The driven wheel sets of a track carriage need a fixed axle, 48 a year at four per carriage.

Take the wheel's mid-plane as zero and outward as positive. The outer side plate's inner face is at +29, the inner plate's at −41; the extra room on that side is for a belt. Each plate has a seat Ø12.05, 2.3 deep, with a countersunk M6 hole through its floor.

The wheel turns on two bearings of 12 mm bore, whose outer faces are at ±21. A spacer between their inner rings fills −13 to +13. A loose ring fills −21 to −41. Nothing fills the gap from +21 to +29 yet. Tightening must clamp the bearings' inner rings, not pull the axle against the seats' floors.

The wheel load is 172 N at worst. The axle doesn't rotate.

I turn the axle from 303 stainless bar, which cuts freely and needs no coating in the bearings.

The shaft is Ø11.99 and 74 long, a sliding fit in bearings and seats. An integral Ø16 collar from +21 to +29 fills the open gap and gives the inner ring a square face to clamp against. Everything else slides on from the other end.

Each end enters its plate by 2 mm and stops 0.3 short of the seat's floor. The screws therefore pull the plates onto the collar and the loose ring, and the clamping runs through the bearings' inner rings and the spacer between them, not through the balls. Both ends are tapped M6, 14 deep.

As a simple beam between the plates, it bends with 172 × 29 × 41/70 = 2,920 N·mm, or 17 MPa on a Ø12 section. Both rims have 0.5 mm chamfers to start them in the bearings and seats.

The model, in OpenSCAD:

```openscad
// Long axle.

$fn = 96;

HUB_BOSS_W = 42;
AXLE_D = 12;
JOURNAL_D = AXLE_D - 0.01;
AXLE_COLLAR_D = 16;
AXLE_SPIGOT = 2;
AXLE_TAP = 14;
PLATE_IN = 29;
BELT_ROOM = 12;  // a driven bogie's inner plate stands this much further in

eps = 0.01;

// A round bar standing on z = 0, with chamfered rims on its two end faces.
module chamfered_bar(d, length, size) {
    r = d / 2;
    rotate_extrude()
        polygon([
            [0, 0],
            [r - size, 0],
            [r, size],
            [r, length - size],
            [r - size, length],
            [0, length]
        ]);
}

// Plain or tapped hole, down from z = 0; a thread is drawn at its major diameter.
module hole(d, depth) {
    translate([0, 0, -depth])
        cylinder(d = d, h = depth + eps);
}

module axle(longer) {
    end = PLATE_IN + AXLE_SPIGOT;
    length = 2 * end + longer;
    difference() {
        union() {
            translate([0, 0, end - length])
                chamfered_bar(JOURNAL_D, length, 0.5);
            translate([0, 0, HUB_BOSS_W / 2])
                cylinder(d = AXLE_COLLAR_D, h = PLATE_IN - HUB_BOSS_W / 2);
        }
        translate([0, 0, end])
            hole(6, AXLE_TAP);
        translate([0, 0, end - length])
            rotate([180, 0, 0])
                hole(6, AXLE_TAP);
    }
}

axle(BELT_ROOM);
```
